- Holds the end of a lifting strap at the front of a prosthetic elbow, just below the socket.
- Strap: a round braid 1.2 mm thick. It leaves straight down over the elbow's ball and pulls with up to 50 N, rising and falling with every bend.
- Seat: a flat 12.7 mm wide and 9.6 mm high on the round neck cover. An M3 thread lies behind it, on the centre line, 6.6 mm above the flat's lower edge.
- The socket's lower edge juts out over the flat and turns past it, 3.4 mm above the thread's centre. Nothing may touch it.
- A sleeve slides over the place, so it should stand out little and have no sharp corners.
- The clinic must be able to change the strap with a hex key.
- Sweat and light rain.
- Quantity: 150 a year.

A flat plate is enough: 14 x 8.5 x 2 mm. It reaches 0.7 mm past the flat on each side, where the round cover falls away behind it. Its top edge lies 3.1 mm above the hole's centre and clears the turning socket by 0.3 mm when the screw stands in the middle of its hole. The hole's play can take 0.2 mm of that, and then a corner touches at little over 1 degree askew. So the plate must be held level and pulled down by its strap while the screw is tightened, which leaves 0.5 mm. It is milled from 7075 and anodised against sweat. The corners are rounded to 2 mm for the sleeve.

One M3 screw through a 3.4 mm hole holds it, so a clinic can take it off with one key. The strap's eye, 1.5 mm wide for the 1.2 mm braid, lies 3.6 mm straight below the screw. The pull therefore runs through the screw's centre and doesn't try to turn the plate.

To hang from the eye, the 1.2 mm braid has to pass behind the plate, and a plain back would lie flat on its seat and leave no room. So the back has a groove 1.3 mm deep from the eye to the lower edge. It is 2.5 mm wide: the eye's rounded back edge measures 2.1 mm across, and a groove only as wide as the eye would leave that edge sharp at the sides. The groove ends 0.65 mm short of the screw's hole.

Sharp edges would chafe through the braid. Those of the eye and of the groove's mouth are rounded to 0.3 mm, and so are the plate's front edges, for the sleeve; the 0.7 mm of metal in front of the groove has room for little more.

The metal left under the eye is 1.05 mm high and 0.7 mm thick, and the roundings take a tenth off that section. Two shear planes carry the strap there: 50 N / (2 x 0.66 mm²) = 38 MPa, which this alloy bears even with the load coming and going all day.

The model, in build123d:

```python
"""Strap clamp. The origin lies on the screw's axis, at the seat; Y points up to the socket, Z out from the seat."""

import math
from collections import namedtuple
from build123d import *

Z = Vector(0, 0, 1)
CUT = Mode.SUBTRACT
PITCH = {2: 0.4, 2.5: 0.45, 3: 0.5, 4: 0.7}
CLEAR = {2: 2.4, 2.5: 2.9, 3: 3.4, 4: 4.5}
Bore = namedtuple("Bore", "at along d depth kind sink through", defaults=("drill", 0, True))


def at(origin, z=Z, x=None):
    return Location(Plane(origin=origin, x_dir=x, z_dir=z))


def outline(points, plane=Plane.XY):
    """A flat face through corners (u, v) or (u, v, radius)."""
    corners, edges, ends = [Vector(p[0], p[1]) for p in points], [], []
    for k, p in enumerate(points):
        here = corners[k]
        if len(p) < 3:
            ends.append((here, here))
            continue
        a, b = (corners[k - 1] - here).normalized(), (corners[(k + 1) % len(points)] - here).normalized()
        half = math.acos(a.dot(b)) / 2
        ends.append((here + a * (p[2] / math.tan(half)), here + b * (p[2] / math.tan(half))))
        edges.append(Edge.make_three_point_arc(ends[-1][0], here + (a + b).normalized() * (p[2] / math.sin(half) - p[2]), ends[-1][1]))
    edges += [Edge.make_line(ends[k - 1][1], ends[k][0]) for k in range(len(points)) if (ends[k - 1][1] - ends[k][0]).length > 1e-6]
    return plane * Face(Wire(edges))


def oblong(u0, u1, v0, v1, r):
    return [(u0, v0, r), (u1, v0, r), (u1, v1, r), (u0, v1, r)]


def drill(holes, spot=0):
    """Cuts the holes into the piece that is being built; spot: the height of a spot face over countersinks."""
    for h in holes:
        side = [(h.sink / 2, -spot), (h.sink / 2, 0), (h.d / 2, (h.sink - h.d) / 2)][not spot:] if h.sink else [(h.d / 2, 0)]
        side.append((h.d / 2, h.depth))
        point = 0.3 * h.d if h.kind == "drill" and not h.through else 0
        if h.kind == "tap" and not h.through:
            side += [((h.d - PITCH[h.d]) / 2, h.depth + more * PITCH[h.d]) for more in (0, 1.6)]
        add(at(h.at, h.along) * Solid.revolve(outline([(0, side[0][1]), *side, (0, side[-1][1] + point)], Plane.XZ), 360, Axis.Z), mode=CUT)


STRAP_EYE = -3.6
GROOVE_W, GROOVE_DEPTH, EDGE_R = 2.5, 1.3, 0.3  # the strap's way behind the plate; the round of the edges that strap and sleeve touch
CLAMP_HOLES = [Bore((0, 0, 2), -Z, CLEAR[3], 2), Bore((0, STRAP_EYE, 2), -Z, 1.5, 2)]

half = GROOVE_W / 2
with BuildPart() as groove:
    extrude(outline(oblong(-half, half, -8, STRAP_EYE + half, half)), GROOVE_DEPTH, dir=Z)
    fillet(groove.edges().group_by(Axis.Z)[-1], 0.1)  # the corner of the milling cutter

with BuildPart() as part:
    extrude(outline(oblong(-7, 7, -5.4, 3.1, 2)), 2, dir=Z)
    fillet(part.edges().group_by(Axis.Z)[-1], EDGE_R)
    add(groove.part, mode=CUT)
    # the groove's mouth in the lower edge, then both ends of the eye
    fillet(part.edges().filter_by(lambda e: e.center().Y < -5.39 and abs(e.center().X) < half + 0.01 and e.center().Z < GROOVE_DEPTH + 0.01), EDGE_R)
    drill(CLAMP_HOLES)
    fillet(part.edges().filter_by(GeomType.CIRCLE).filter_by(lambda e: abs(e.radius - CLAMP_HOLES[1].d / 2) < 0.01), EDGE_R)

result = part.part
```
